Needed: the top cover of a toy quadcopter's fuselage, which closes over the electronics and the battery. Datum: x from the middle, y toward the tail, z up from the ground.

- It sits on the lower shell at z = 15.8, from y = -64 to 57. Six 1.4 mm screws come up at x = ±11.85, y = -53, 1.5 and 49, and stand 3 mm above the joint.
- A power button, 8.5 mm across with an 11 mm flange, works at y = -31.3. Its flange stops under z = 24.7. It has an eye 7.2 mm behind its axis, to be kept on a 3 mm post.
- The battery, 19.6 mm wide with its top at z = 22.9, slides in from the tail and must not lift.
- A nose hood, 38 mm wide and 27.5 high, stands in front of y = -64, and the cover should widen to meet it. Its two hooks must be trapped as the cover comes down. Their arms are at x = ±12.1 to 13.6, z = 16.1 to 18.9, with tongues turned inward 2.3 mm behind y = -64.
- Plugs reach z = 21.7. Warm air must get out.
- The camera, 17.6 mm across, tilts about an axis at y = -66.8, z = 10.3, and its back swings through the cover's front wall. The spout at its back, 9.2 mm wide and 3.4 thick, lets its cable out and must stop against that wall when the lens looks 60° down.
- A foam pad, 5 mm square and 4 thick, lies over the barometer at x = 7.6, y = -16.2, on a circuit board whose top is at z = 16. The cover must pinch it by 1 mm.

The lower shell, the screws and the button all come from below, so I shape this cover for a plain two-plate mould without slides, in ABS with 1.0 mm walls. The vents, five a side, and the slots for the hood's hooks are notches open at the rim. The slots drop over the hooks' arms, and the tongues then lie behind the front wall and can't come forward. The camera's bay is such a notch too, 19.2 mm wide and up to z = 20.5, where its top edge stops the spout.

Six bosses, 3.2 mm across at the joint, have pilots 3.8 mm deep, more than the 3 mm of screw that enters. Two ribs along the inside end 0.25 mm above the battery and keep it on its slideway. A cross of two short ribs ends at z = 19 and pinches the barometer's pad.

The button lies in a recess 11.4 mm across, with a hole of 8.9 mm for its 8.5 mm body. A post behind it takes the button's eye and a small screw, so that the button stays in while the shell is still open. In front the shell widens into a cowl that runs out to the hood.

CAD program (CadQuery, mm):

```python
"""Upper shell."""

import math
import cadquery as cq

SIDES = (1, -1)
WALL, UPPER_WALL = 0.9, 1.0
DRAFT = 0.6
GAP = 0.15
BUTTON_SCREW = 3
PILOT_D = 1.1
PILOT_DEPTH = 3.8
BOSS_D = 3.0
HALF, TOP, SEAM, TUBE_FULL = 13.5, 27, 15.8, 0.75
NOSE = -64
SHELL_END = 57
COWL_HALF, COWL_TOP, COWL_FULL = 18, 27.25, 0.6
COWL_EDGE = ((5, -33), (10.3, -41.2), (20, -52))
VENT_Y, VENT_PITCH, VENTS, VENT_W, VENT_H = 6, 2.6, 5, 1.3, 2.6
SHELL_SCREW_X = 11.85
SHELL_SCREW_YS = (-53, 1.5, 49)
PCB_T = 0.8
HOOD_FRONT = -70
HOOK_X = 12.1
HOOK_W = 1.5
HOOK_HIGH = 18.9
HOOK_SEAT = 2.1
HOOK_Y = NOSE + HOOK_SEAT + 0.2
CAMERA_Y = -66.8
CAMERA_Z = 10.3
CAMERA_DOWN = 60
SPOUT_T = 3.4
BAY_HALF = 9.6
NOSE_WALL = 1.05
BUTTON_Y = -31.3
BUTTON_D = 8.5
BUTTON_RECESS_D = 11.4
BUTTON_SEAT = 24.7
BUTTON_LOW = 23
BUTTON_TRAVEL = 0.25
BUTTON_EYE_Y, BUTTON_POST_LOW = 7.2, BUTTON_LOW - BUTTON_TRAVEL - 0.35  # an eye on a post keys the button and keeps it in the open shell
BOARD_Z = 15.2
BOARD_TOP = BOARD_Z + PCB_T
BAROMETER, FOAM_W, FOAM_T, FOAM_PINCH = (7.6, -16.2), 5, 4, 1
CELL_T = 8
CASE_HALF = 9.8
CASE_WALL = WALL
CASE_FRONT = 0
CASE_LOW = 11.9
CELL_TAPE = (12, 16, 0.5)
CELL_Z = CASE_LOW + CASE_WALL + CELL_TAPE[2]
CELL_SWELL = 0.7
CASE_HIGH = CELL_Z + CELL_T + CELL_SWELL + CASE_WALL


def about(middle, width):
    return middle - width / 2, middle + width / 2


def rib(xs, ys, z0, z1):
    """A rib or pocket with its root or mouth at z0."""
    root = cq.Plane((sum(xs) / 2, sum(ys) / 2, z0), (1, 0, 0), (0, 0, z1 - z0))
    return cq.Workplane(root).rect(abs(xs[1] - xs[0]), abs(ys[1] - ys[0])).extrude(abs(z1 - z0), taper=DRAFT)


def post(x, y, d, z0, z1, draft=DRAFT):
    """A boss or bore from z0 to z1, where it is d across."""
    height = abs(z1 - z0)
    root = d / 2 + height * math.tan(math.radians(draft))
    return cq.Workplane(obj=cq.Solid.makeCone(root, d / 2, height, cq.Vector(x, y, z0), cq.Vector(0, 0, z1 - z0)))


def bore(x, y, d, z0, z1, lead=0.25):
    """A cored hole with a lead-in at z0."""
    hole = cq.Workplane(origin=(x, y, z0)).circle(d / 2).extrude(z1 - z0)
    return hole.union(post(x, y, d, z0, z0 + math.copysign(lead, z1 - z0), 45))


def pilot(x, y, z0, z1):
    """The hole for a tapping screw, with its mouth at z0."""
    taper = abs(z1 - z0) * math.tan(math.radians(DRAFT))
    hole = post(x, y, PILOT_D - taper, z0, z1)
    return hole.union(post(x, y, PILOT_D, z0, z0 + math.copysign(0.25, z1 - z0), 45))


def along_y(sketch, y0, y1):
    """Extrudes a section (x, z) from y0 to y1."""
    return cq.Workplane("XZ", origin=(0, y0, 0)).placeSketch(sketch).extrude(y0 - y1)


def along_x(sketch, x0, x1):
    """Extrudes a section (y, z) from x0 to x1."""
    return cq.Workplane("YZ", origin=(x0, 0, 0)).placeSketch(sketch).extrude(x1 - x0)


def notch(middle, width, z0, z1):
    """The section of a notch with its mouth at z0."""
    end = width / 2 - abs(z1 - z0) * math.tan(math.radians(DRAFT))
    return cq.Sketch().polygon([
        (middle - width / 2, z0),
        (middle + width / 2, z0),
        (middle + end, z1),
        (middle - end, z1),
        (middle - width / 2, z0),
    ])


def arch(half, spring, top, full, foot=None):
    """A round-topped section; full is 0.55 for an ellipse and 1 for nearly square. With foot, its sides go on down."""
    rise = full * (top - spring)
    shoulder = half - rise * math.tan(math.radians(1))
    section = (
        cq.Sketch()
        .bezier([(half, spring), (shoulder, spring + rise), (full * half, top), (0, top)])
        .bezier([(0, top), (-full * half, top), (-shoulder, spring + rise), (-half, spring)])
    )
    if foot is not None:
        section = section.segment((-half, spring), (-half, foot)).segment((-half, foot), (half, foot))
    return section.close().assemble().clean()


def tube_section(inset=0):
    return arch(HALF - inset, SEAM, TOP - inset, TUBE_FULL, SEAM - 1 if inset else None)


def cowl_block(inset=0):
    """The cowl flares from the button's recess out to the hood."""
    low, high = SEAM - 2, TOP + 1
    lean = (high - low) * math.tan(math.radians(1))
    back = COWL_EDGE[0][1] - inset
    block = (
        cq.Workplane("YZ")
        .polyline([(HOOD_FRONT, low), (back, low), (back - lean, high), (HOOD_FRONT, high)])
        .close()
        .extrude(COWL_HALF + 1, both=True)
    )
    edge = cq.Edge.makeThreePointArc(*[cq.Vector(x, y, 0) for x, y in COWL_EDGE])
    center, radius = edge.arcCenter(), edge.radius() + inset
    for side in SIDES:
        flare = cq.Solid.makeCone(radius, radius + lean, high - low, cq.Vector(side * center.x, center.y, low))
        block = block.cut(cq.Workplane(obj=flare))
    return block


def spout_face(tilt, face, y):
    """The height at y of the upper (1) or lower (-1) face of the camera's spout, with the lens tilted down by tilt."""
    angle = math.radians(tilt)
    return CAMERA_Z + (y - CAMERA_Y) * math.tan(angle) + face * SPOUT_T / 2 / math.cos(angle)


def upper_body(inset=0):
    """Tube and cowl as one solid, inset from their skin."""
    cowl = arch(COWL_HALF - inset, SEAM, COWL_TOP - inset, COWL_FULL, SEAM - 1 if inset else None)
    ends = (NOSE + (NOSE_WALL if inset == UPPER_WALL else inset), SHELL_END + (2 if inset else 0))
    return (
        along_y(cowl, NOSE - 1, BUTTON_Y)
        .intersect(cowl_block(inset))
        .union(along_y(tube_section(inset), NOSE - 1, SHELL_END + 1))
        .intersect(rib(about(0, 60), ends, SEAM - 1, TOP + 1))
    )


def upper_notches():
    """Vents, the camera's bay and the slots for the hood's hooks: all open at the rim."""
    wall_back = NOSE + NOSE_WALL + 0.05
    notches = along_y(notch(0, 2 * BAY_HALF, SEAM - 1, spout_face(CAMERA_DOWN, 1, wall_back)), NOSE - 0.5, NOSE + 2)
    for side in SIDES:
        hook = notch(side * (HOOK_X + HOOK_W / 2), HOOK_W + 3 * GAP, SEAM - 1, HOOK_HIGH + 2 * GAP)
        notches = notches.union(along_y(hook, NOSE - 0.5, HOOK_Y))
        for k in range(VENTS):
            vent = notch(VENT_Y + k * VENT_PITCH, VENT_W, SEAM - 1, SEAM + VENT_H)
            notches = notches.union(along_x(vent, side * (HALF - 2), side * (HALF + 0.5)))
    return notches


inside = post(0, BUTTON_Y, BUTTON_RECESS_D + 1.8, TOP, BUTTON_SEAT)
inside = inside.union(post(0, BUTTON_Y + BUTTON_EYE_Y, BOSS_D, TOP, BUTTON_POST_LOW))
for side in SIDES:
    for y in SHELL_SCREW_YS:
        inside = inside.union(post(side * SHELL_SCREW_X, y, BOSS_D + 0.2, TOP, SEAM))
    inside = (
        inside
        .union(rib((side * (SHELL_SCREW_X + 1), side * COWL_HALF), about(SHELL_SCREW_YS[0], 1.3), TOP, SEAM + 1))
        .union(rib((side * (BAY_HALF + 0.05), side * (HOOK_X - 0.25)), (NOSE + 0.6, NOSE + HOOK_SEAT + 0.05), TOP, SEAM))  # seat for a hook
        .union(rib(about(side * (CASE_HALF - 1.8), 1.05), (CASE_FRONT, SHELL_END), TOP, CASE_HIGH + 0.25))  # holds the battery down on its slideway
    )
for w, l in ((FOAM_W - 1, 1.4), (1.4, FOAM_W - 1)):  # cross that pinches the barometer's pad
    inside = inside.union(rib(about(BAROMETER[0], w), about(BAROMETER[1], l), TOP, BOARD_TOP + FOAM_T - FOAM_PINCH))
inside = inside.intersect(upper_body(WALL / 2))

shell = (
    upper_body()
    .cut(upper_body(UPPER_WALL))
    .union(inside)
    .cut(upper_notches())
    .cut(post(0, BUTTON_Y, BUTTON_RECESS_D, TOP + 1, BUTTON_SEAT + 1.2, 3))
    .cut(bore(0, BUTTON_Y, BUTTON_D + 0.4, BUTTON_SEAT, TOP, 0.3))
)
for side in SIDES:
    for y in SHELL_SCREW_YS:
        shell = shell.cut(pilot(side * SHELL_SCREW_X, y, SEAM, SEAM + PILOT_DEPTH))
shell = shell.cut(pilot(0, BUTTON_Y + BUTTON_EYE_Y, BUTTON_POST_LOW, BUTTON_POST_LOW + BUTTON_SCREW + 0.6))

result = shell
```
